The cabinet is craned by four M16 eye bolts (DIN 580, 27 mm shank) screwed down through its roof. Each needs a thread to bite on, because the roof (2 mm) and the top rail (3 mm) are too thin. Design that threaded anchorage.

Measure from the eye's axis and the rail's underside. The rail is flat from 15 mm inboard of the axis out to its web, whose inner face is 49 mm outboard with a 3 mm bend radius. Towards the corner, a post's flat face stands 97.5 mm away and covers 10 to 72 mm outboard. Rail and post are weldable mild steel, coated after welding.

The cabinet weighs up to 1,000 kg. Assume two eyes carry it on slings at 45°: 4.9 kN up and 4.9 kN sideways at each. We need 600 a year.

A plain block under the rail is enough. The eye pulls it up against the rail, so the lift does not peel its welds.

The roof and rail use 5 mm of the 27 mm shank, leaving 22. I make the block 20 mm thick and tap it right through, so the thread is engaged for 1.25 diameters and the shank's end stands 2 mm clear below.

The block is 90 mm wide, centred on the eye. Its outboard edge, at 45 mm, stops 1 mm short of the rail's bend, so it lies flat. It is 120 mm long and set off-centre: one end reaches 97.5 mm to butt against the post, so it can be welded to post and rail and the sideways pull goes into both. The other end runs 22.5 mm past the axis.

Mild steel S235 flat bar welds to the frame without special care. It only needs sawing and one tapped hole, so no casting or forging pays at this number.

CAD program (build123d, mm):

```python
"""Lifting block."""

import math
from build123d import *

DEPTH = 1829
POST_D = 102
ANCHOR_Y = (-715, 715)
LIFT_BLOCK = (90, 120, 20)
EYE_THREAD = 16
CUT = Mode.SUBTRACT


def facing_up(edges):
    face = Face(Wire(edges))
    return face if face.normal_at().Z > 0 else -face


def outline(*corners):
    """A polygon; a corner (a, b, r) is rounded."""
    spots, bends = [Vector(*c[:2]) for c in corners], []
    for k, (corner, here) in enumerate(zip(corners, spots)):
        r = corner[2] if len(corner) > 2 else 0
        back, ahead = (spots[k - 1] - here).normalized(), (spots[(k + 1) % len(spots)] - here).normalized()
        half = math.radians(back.get_angle(ahead)) / 2
        reach = r / math.tan(half)
        bends.append((here + back * reach, here + (back + ahead).normalized() * (r / math.sin(half) - r), here + ahead * reach) if r else (here,))
    edges = []
    for last, bend in zip(bends[-1:] + bends, bends):
        if (bend[0] - last[-1]).length > 1e-6:
            edges.append(Edge.make_line(last[-1], bend[0]))
        if len(bend) == 3:
            edges.append(Edge.make_three_point_arc(*bend))
    return facing_up(edges)


def rect(a0, a1, b0, b1, r=0):
    return outline((a0, b0, r), (a1, b0, r), (a1, b1, r), (a0, b1, r))


def circles(d, centres=((0, 0),)):
    return [Face(Wire.make_circle(d / 2, Plane((a, b, 0)))) for a, b in centres]


def pad(axis, start, end, *faces, mode=Mode.ADD):
    """Extrudes a sketch along an axis; its coordinates are (y, z) for X, (x, z) for Y and (x, y) for Z."""
    plane, way = {"X": (Plane.YZ.offset(start), (1, 0, 0)), "Y": (Plane.XZ.offset(-start), (0, 1, 0)), "Z": (Plane.XY.offset(start), (0, 0, 1))}[axis]
    extrude([plane.location * f for f in faces], amount=end - start, dir=way, mode=mode)


def pocket(axis, start, end, *faces):
    pad(axis, start, end, *faces, mode=CUT)


def holes(axis, start, end, d, centres=((0, 0),)):
    pocket(axis, start, end, *circles(d, centres))


(w, length, t), post = LIFT_BLOCK, DEPTH / 2 - POST_D - ANCHOR_Y[1]
with BuildPart() as part:
    pad("Z", -t, 0, rect(-w / 2, w / 2, post - length, post))
    holes("Z", -t, 0, EYE_THREAD)

result = part.part
```
